Two small shafts in a robot's wrist each run in a pair of ball bearings, 12 × 28 × 8, in a common 28 mm bore. Something has to keep the outer rings of each pair apart. From the inner bearing's far face, the bearings occupy 0 to 8 and 24 to 32. Between them the shaft is 15 mm thick and turns at up to about 4,200 rpm, and the part must stay clear of it. It should drop into the bore by hand. The shafts' mitre gears transmit 0.7 N m at about 10 mm radius, so the thrust stays below 70 N. Each robot needs two, which makes 800 a year.

The gap between the bearings is 24 − 8 = 16 mm, and that length is the one dimension that matters. The part is a plain ring, turned from 6061-T6 tube, parted off and faced to length so that its ends are parallel.

The outside is 27.9, which gives 0.1 mm of play in the 28 bore: it drops in by hand and still lies centred. The inside is 24. That leaves 4.5 mm all round the turning shaft and a wall of just under 2 mm, which presses on the outer rings close to their rims.

Strength is no issue. 70 N on about 159 mm² is less than 0.5 MPa, so steel would only add weight at the end of the arm.

CAD program (build123d, mm):

```python
"""Bearing spacer. Between the outer rings of a bevel shaft's bearings.
z = 0 on the end that meets the inner bearing, 8 from that bearing's far face."""

from build123d import *

def outline(points, plane=Plane.XY):
    """A flat face through points (u, v); a third number rounds that corner."""
    with BuildSketch(mode=Mode.PRIVATE) as sketch:
        Polygon(*[p[:2] for p in points], align=None)
        for u, v, *radius in points:
            if radius:
                fillet(sketch.vertices().sort_by_distance((u, v, 0))[0], radius[0])
    return plane * sketch.sketch.face()


def turn(profile, plane=Plane.XY, mode=Mode.ADD):
    """Revolves a profile of (radius, height) about the plane's normal."""
    section = outline(profile, Plane(plane.origin, plane.x_dir, -plane.y_dir))
    revolve(section, Axis(plane.origin, plane.z_dir), mode=mode)


def box(u0, u1, v0, v1, r=None):
    return [(u, v, r) if r else (u, v) for u, v in ((u0, v0), (u1, v0), (u1, v1), (u0, v1))]


BEARINGS = {"6001": (12, 28, 8), "6812": (60, 78, 10), "crossed": (80, 120, 16)}
INNER_BEARING, OUTER_BEARING = 30, 54  # from the wrist centre, on both bevel shafts
SPACER_D, SPACER_BORE, SPACER_L = 27.9, 24, OUTER_BEARING - INNER_BEARING - BEARINGS["6001"][2]

with BuildPart() as spacer:
    turn(box(SPACER_BORE / 2, SPACER_D / 2, 0, SPACER_L))

result = spacer.part
```
